Chassis of a micro servo. Sizes in mm: x from the output axis toward the motor, y across, heights from the servo's underside.

- Outline 21.8 x 11.0, from x -5.4. Top cover joins at 13.6; bottom cover at 8.2, or 6.1 beyond x 7.4 and under the output end's wall.
- Spindle, 1.3, at x 0. Its 2.1 collar stands at 14.3 and pushes down with 40 N.
- Countershaft, 1.0, at x 6.0, foot at 11.8. A 9.3 wheel turns on it from 13.75.
- Motor at x 11.25, front at 12.9: 8.0 round, 6.8 across its end flats, 3.0 front boss.
- Sensor under 12.9: 0.9 pegs at x ±2.7, latches at y ±3.6 with barbs at 13.7.
- Top cover: 1.2 screw at x 14.75; strap 5.0 x 0.6 at the output end, its eye's edge at 10.0.
- Bottom cover: two hooks at each end, y ±3.55 by the motor and ±3.6 at the output end, catching at 10.5.
- Lead grommet 3.9 x 2.1, base at 5.8.

200,000 a year.

The motor, shafts and sensor must line up, so one PA6 moulding, cored from both ends, carries them. A deck from 12.9 to 13.6 parts the gears from the motor and sensor, and one tool sets the centre distances there.

Under the collar a pad thickens the deck to 1.4 mm and spreads the 40 N toward the walls. The countershaft is pressed 0.03 mm tight into a blind hole in a 3.0 mm boss. The spindle runs in a 1.33 mm bore.

A cross wall and ribs, shaped to the motor with 0.04 mm of room at the deck, reach to 8.4 and hold about 4 mm of its length. Walls are 0.8 mm at the deck and taper to about 0.65 mm at their lower edge. Outside the grooves for the two motor-end hooks only about 0.34 mm is left, over a width of 1.6 mm; look there first for short shots.

A rim 0.5 mm high locates the top cover, and a 2.4 mm post takes its screw. At the output end a recess holds the strap flush round a nose. One slide forms that recess and the windows for two of the hooks.

CAD program (CadQuery, mm):

```python
"""Middle case."""

import math
import cadquery as cq

CASE_L = 21.8
CASE_W = 11.0
OUT_X = -5.4  # end face beside the output
END_X = OUT_X + CASE_L  # end face beside the motor
CORNER_R = 0.8
DRAFT = 0.6  # degrees, away from the upper seam
SEAM_Z = 13.6
HIGH_SEAM_Z, LOW_SEAM_Z, SEAM_STEP_X = 8.2, 6.1, 7.4
SLOT_Y0, SLOT_Y1, SLOT_H = 2.0, 4.2, 0.35
LEDGE_Z = 16.7
STEP_Z0 = 5.0
WALL, INNER_R = 0.8, 0.35
GAP = 0.05  # between case parts that nest
DECK_Z, DECK_T = SEAM_Z, 0.7
SEAT_Z = DECK_Z - DECK_T  # motor and potentiometer bear here
RIM_T, RIM_Z = 0.55, 14.1  # rim on the deck, which locates the top case
PAD_Z, LATCH_ROOM = 14.3, 2.0  # the deck's pad round the spindle, and its pockets for the potentiometer's latches
GUIDES = [(2.3, HIGH_SEAM_Z), (13.7, LOW_SEAM_Z)]  # ribs that reach past the lower seam: x, seam
GUIDE_L, GUIDE_T, GUIDE_H = 1.2, 0.65, 1.0
HOOK_Y0 = 2.9
HOOK_Y1 = 4.2
BARB = 0.4
RAMP = 0.8
INNER_HOOK_Y, INNER_HOOK_W = 3.6, 1.1  # the bottom case's hooks at the output end
BOTTOM_CATCH_Z, TOP_CATCH_Z = 10.5, 10.0
CATCH_PLAY = 0.1  # room past every barb
STRAP_W, STRAP_T, STRAP_Z, STRAP_EYE_W = 5.0, 0.6, 8.6, 2.7
NOSE_LAND, NOSE_RAMP = 0.4, 1.4
RIB_T, RIB_Y, RIB_Z = 0.7, 1.3, 8.4  # ribs of the motor pocket
POST_D = 2.4  # post under the case screw
SHAFT_BOSS_D, SHAFT_BOSS_Z = 3.0, 11.1
STAGES = [(0.15, 9, 61), (0.2, 13, 47), (0.3, 10, 30), (0.4, 8, 22)]
FORMS = [(0.4, 1.3, 0.55), (0.25, 1.35, 0.5), (0.25, 1.3, 0.5), (0.15, 1.2, 0.54)]
WHEEL_ZS = [(13.75, 14.55), (14.75, 15.65), (15.9, 17.9), (18.1, 22.1)]  # each stage's wheel, from and to
CENTRES = [module * (pinion + wheel) / 2 for module, pinion, wheel in STAGES]
COUNTER_X = CENTRES[3]
MOTOR_X = COUNTER_X + CENTRES[0]
TIP_GAP = 0.15
RUN = 0.03
PRESS = 0.03
THRUST_D = 2.1
LEAD_IN = 0.15
COUNTER_D = 1.0
COUNTER_Z = 11.8
SPINDLE_D = 1.3
CASE_SCREW = (1.2, 0.35, 3.0, 2.0, 0.55)
SCREW_X = 14.75
PILOT = 0.8  # of the thread's diameter
MOTOR_D = 8.0
MOTOR_FLATS = 6.8
BUSH_D = 3.0
POT_W = 7.2
PEG_D = 0.9
PEG_X = 2.7
LATCH_W = 1.6
GROMMET_W, GROMMET_H, WING_W, WING_T = 3.9, 2.1, 5.6, 1.1  # bonded on the lead; its wings take a pull to the case
SILL_Z = STEP_Z0 + WALL
EXIT_Z = SILL_Z + GROMMET_H / 2  # where the lead leaves the output end
HOOK_YS = [side * (HOOK_Y0 + HOOK_Y1) / 2 for side in (-1, 1)]
INNER_HOOK_YS = [-INNER_HOOK_Y, INNER_HOOK_Y]
SLOT_YS = [side * (SLOT_Y0 + SLOT_Y1) / 2 for side in (-1, 1)]


def drawn_in(z):
    """How far the draft has taken the walls in at height z."""
    return abs(z - SEAM_Z) * math.tan(math.radians(DRAFT))


def level(z, x=0.0):
    """A horizontal workplane at height z."""
    return cq.Workplane("XY", origin=(x, 0, z))


def plan(z, wall=0.0, draft=0.0, x0=OUT_X, x1=END_X):
    """The case's outline at height z, set in by a wall and by the draft so far."""
    outline = (
        cq.Sketch()
        .rect(x1 - x0 - 2 * (wall + draft), CASE_W - 2 * (wall + draft))
        .vertices()
        .fillet((INNER_R if wall else CORNER_R) - draft)
    )
    return level(z, (x0 + x1) / 2).placeSketch(outline)


def side_view(*corners):
    """A polygon of (x, z) corners."""
    return cq.Workplane("XZ").polyline(corners).close()


def span(x0, x1, y, width, z0, z1):
    """A block from x0 to x1 and z0 to z1, centred on y."""
    return cq.Workplane("XY", origin=(min(x0, x1), y - width / 2, min(z0, z1))).box(
        abs(x1 - x0), width, abs(z1 - z0), centered=False
    )


def flared(points, length, width, z0, z1):
    """Blocks of the given size at z0, which the draft widens up to z1."""
    growth = 2 * (z1 - z0) * math.tan(math.radians(DRAFT))
    return level(z1).pushPoints(points).rect(length + growth, width + growth).extrude(z0 - z1, taper=DRAFT)


def wall_x(out, z):
    """Inner face of the middle case's end wall at height z: out is -1 at the output end, 1 at the other."""
    return (END_X if out > 0 else OUT_X) - out * (WALL - drawn_in(z))


def flatted(d, flats, z, x, height, taper):
    """A tapered round with two flats: the motor's can."""
    slab = level(z, x).rect(flats, 2 * d).extrude(height, taper=taper)
    return level(z, x).circle(d / 2).extrude(height, taper=taper).intersect(slab)


def tip_r(stage, pinion):
    which = 1 if pinion else 2
    return STAGES[stage][0] * (STAGES[stage][which] / 2 + FORMS[stage][which])


def mouth(d, x, z, way, size=LEAD_IN):
    """The lead-in of a bore of diameter d that opens at height z toward way (1 up, -1 down)."""
    return cq.Solid.makeCone(d / 2 + size, d / 2 - size, 2 * size, cq.Vector(x, 0, z), cq.Vector(0, 0, -way))


def below_seam(play=0.0):
    """All that lies on the bottom case's side of the lower seam."""
    region = side_view(
        (OUT_X - CASE_W, -CASE_W),
        (END_X + CASE_W, -CASE_W),
        (END_X + CASE_W, LOW_SEAM_Z),
        (SEAM_STEP_X + play, LOW_SEAM_Z),
        (SEAM_STEP_X + play, HIGH_SEAM_Z),
        (OUT_X - CASE_W, HIGH_SEAM_Z),
    ).extrude(2 * CASE_W, both=True)
    # The middle case's end wall comes down to the lead
    return region.cut(
        span(OUT_X - CASE_W, OUT_X + WALL + 0.2, 0, CASE_W - 2 * WALL - 2 * play - 0.4, LOW_SEAM_Z, HIGH_SEAM_Z)
    )


def lead_way(play=0.02, proud=1.0):
    """The grommet's seat on the sill: its neck through the end wall, and the wings behind it."""
    outer, inner = OUT_X + drawn_in(EXIT_Z) - proud, wall_x(-1, EXIT_Z)
    neck = span(outer, inner, 0, GROMMET_W + 2 * play, SILL_Z, SILL_Z + GROMMET_H)
    wings = span(inner - play, inner + WING_T + play, 0, WING_W + 2 * play, SILL_Z, SILL_Z + GROMMET_H)
    return neck.union(wings)


def strap_bed():
    """The recess in the middle case's output end that takes the strap, round the nose that holds it."""
    floor, tip, z = OUT_X + STRAP_T + 0.02, OUT_X + drawn_in(TOP_CATCH_Z), TOP_CATCH_Z + CATCH_PLAY
    nose = side_view(
        (floor, z), (tip, z), (tip, z + NOSE_LAND), (floor, z + NOSE_LAND + NOSE_RAMP)
    ).extrude(STRAP_EYE_W / 2 - GAP, both=True)
    return span(OUT_X - 1, floor, 0, STRAP_W + 2 * GAP, STRAP_Z - 2 * GAP, RIM_Z).cut(nose)


def latch_slots():
    """Slots in the deck for the potentiometer's latches."""
    return [
        span(-LATCH_W / 2 - 0.1, LATCH_W / 2 + 0.1, side * (POT_W / 2 + 0.02 - 0.5), 1.0, SEAT_Z, DECK_Z)
        for side in (-1, 1)
    ]


def hook_ways():
    """Openings from above in the middle case: grooves for the bottom case's hooks, and the slots in the seam."""
    x = wall_x(1, BOTTOM_CATCH_Z) + BARB - 0.65
    grooves = flared([(x, y) for y in HOOK_YS], 1.3, HOOK_Y1 - HOOK_Y0 + 0.3, BOTTOM_CATCH_Z, RIM_Z)
    return [
        grooves,
        *(span(END_X - WALL + 0.1, END_X + 0.5, y, SLOT_Y1 - SLOT_Y0, SEAM_Z - SLOT_H, SEAM_Z) for y in SLOT_YS),
    ]


def hook_windows():
    """Windows in the output end, through which a pin releases the bottom case's hooks."""
    return [
        span(OUT_X - 1, OUT_X + WALL + 0.1, y, INNER_HOOK_W + 2 * GAP, BOTTOM_CATCH_Z, BOTTOM_CATCH_Z + RAMP + 0.2)
        for y in INNER_HOOK_YS
    ]


middle = plan(SEAM_Z).extrude(LOW_SEAM_Z - SEAM_Z, taper=DRAFT)

# Rim, which locates the top case; its round end centres that case on the output axis, and it is broken for the first wheel
r = tip_r(1, False) + TIP_GAP
round_end = side_view(
    (0, DECK_Z), (r, DECK_Z), (r - drawn_in(RIM_Z), RIM_Z - LEAD_IN), (r - LEAD_IN, RIM_Z), (0, RIM_Z)
).revolve(360, (0, 0), (0, 1))
rim = (
    plan(DECK_Z, WALL + GAP)
    .extrude(RIM_Z - DECK_Z, taper=DRAFT)
    .faces(">Z")
    .edges()
    .chamfer(LEAD_IN)
    .union(round_end)
    .cut(plan(DECK_Z, WALL + GAP + RIM_T).extrude(RIM_Z - DECK_Z))
    .cut(span(COUNTER_X / 2, 1.5 * COUNTER_X, 0, CASE_W, DECK_Z, RIM_Z))
)

# Pad, which takes a push on the horn from the spindle's collar to the walls; it clears the first wheel and the potentiometer's latches
pad = (
    plan(DECK_Z, WALL + GAP + RIM_T / 2, x1=COUNTER_X)
    .extrude(PAD_Z - DECK_Z, taper=DRAFT)
    .cut(span(COUNTER_X / 2, COUNTER_X, 0, CASE_W, DECK_Z, PAD_Z))
    .cut(level(DECK_Z, COUNTER_X).circle(tip_r(0, False) + TIP_GAP + GAP).extrude(PAD_Z - DECK_Z))
    .cut(
        level(DECK_Z)
        .pushPoints([(0, -POT_W / 2), (0, POT_W / 2)])
        .rect(LATCH_ROOM, LATCH_ROOM)
        .extrude(PAD_Z - DECK_Z)
    )
)
middle = middle.union(rim).union(pad)

# Post for the case screw, thrust pad for the first gear
middle = middle.union(level(SEAM_Z, SCREW_X).circle(POST_D / 2).extrude(LEDGE_Z - WALL - SEAM_Z))
middle = middle.union(level(DECK_Z, COUNTER_X).circle(THRUST_D / 2).extrude(WHEEL_ZS[0][0] - DECK_Z))

# Hollow, and the wall behind the strap's bed
middle = middle.cut(plan(LOW_SEAM_Z, WALL, -drawn_in(LOW_SEAM_Z)).extrude(SEAT_Z - LOW_SEAM_Z, taper=DRAFT))
middle = middle.union(
    level(SEAT_Z, OUT_X + STRAP_T + RIB_T / 2)
    .rect(RIB_T, STRAP_W + WALL)
    .extrude(SILL_Z + GROMMET_H - SEAT_Z, taper=DRAFT)
)

# Lower seam, the grommet's notch and the strap's bed
for room in (below_seam(0.03), lead_way(), strap_bed()):
    middle = middle.cut(room)

# Guide ribs, whose tapered ends locate the bottom case
for x, z in GUIDES:
    y = CASE_W / 2 - WALL - drawn_in(z) - 0.02
    roots = [(x, -y + GUIDE_T / 2 - 0.15), (x, y - GUIDE_T / 2 + 0.15)]
    ends = [(x, -y + GUIDE_T / 2), (x, y - GUIDE_T / 2)]
    middle = middle.union(flared(roots, GUIDE_L, GUIDE_T + 0.3, z, SEAT_Z + 0.2))
    middle = middle.union(level(z).pushPoints(ends).rect(GUIDE_L, GUIDE_T).extrude(-GUIDE_H, taper=5))

# Motor pocket: a cross wall and four ribs, shaped to the can, with a lead-in
middle = middle.union(
    level(SEAT_Z)
    .pushPoints([(MOTOR_X - MOTOR_FLATS / 2 - RIB_T / 2 + 0.1, 0), (MOTOR_X, 0)])
    .rect(RIB_T + 0.2, CASE_W - 2 * WALL + 0.5)
    .extrude(RIB_Z - SEAT_Z, taper=DRAFT)
)
middle = middle.union(
    level(SEAT_Z)
    .pushPoints([(END_X - WALL - 0.4, -RIB_Y), (END_X - WALL - 0.4, RIB_Y)])
    .rect(1.3, RIB_T + 0.1)
    .extrude(RIB_Z - SEAT_Z, taper=DRAFT)
)
middle = middle.union(
    cq.Workplane(
        obj=cq.Solid.makeCone(
            SHAFT_BOSS_D / 2 - 0.05, SHAFT_BOSS_D / 2, SEAT_Z - SHAFT_BOSS_Z, cq.Vector(COUNTER_X, 0, SHAFT_BOSS_Z)
        )
    )
)
flare = 2 * (drawn_in(RIB_Z) - drawn_in(SEAT_Z))
middle = middle.cut(
    flatted(MOTOR_D + 0.04 + flare, MOTOR_FLATS + 0.04 + flare, RIB_Z, MOTOR_X, SEAT_Z - RIB_Z, DRAFT)
)
middle = middle.cut(flatted(MOTOR_D + 0.6, MOTOR_FLATS + 0.6, RIB_Z, MOTOR_X, 0.6, 30))

# The spindle's bearing, and holes for the countershaft, the motor's bush, the screw and the potentiometer's pegs
for x, d, z in (
    (0, SPINDLE_D + RUN, SEAT_Z),
    (COUNTER_X, COUNTER_D - PRESS, COUNTER_Z),
    (MOTOR_X, BUSH_D + 0.02, SEAT_Z),
    (SCREW_X, PILOT * CASE_SCREW[0], SEAT_Z),
    (-PEG_X, PEG_D - PRESS, SEAT_Z),
    (PEG_X, PEG_D - PRESS, SEAT_Z),
):
    middle = middle.cut(level(z, x).circle(d / 2).extrude(4))
for lead_in in (
    mouth(SPINDLE_D + RUN, 0, PAD_Z, 1, GAP),
    mouth(BUSH_D, MOTOR_X, SEAT_Z, -1),
    mouth(COUNTER_D, COUNTER_X, WHEEL_ZS[0][0], 1),
    mouth(PILOT * CASE_SCREW[0], SCREW_X, LEDGE_Z - WALL, 1),
    *(mouth(PEG_D, x, SEAT_Z, -1, 0.1) for x in (-PEG_X, PEG_X)),
):
    middle = middle.cut(cq.Workplane(obj=lead_in))
for opening in latch_slots() + hook_ways() + hook_windows():
    middle = middle.cut(opening)

result = middle
```
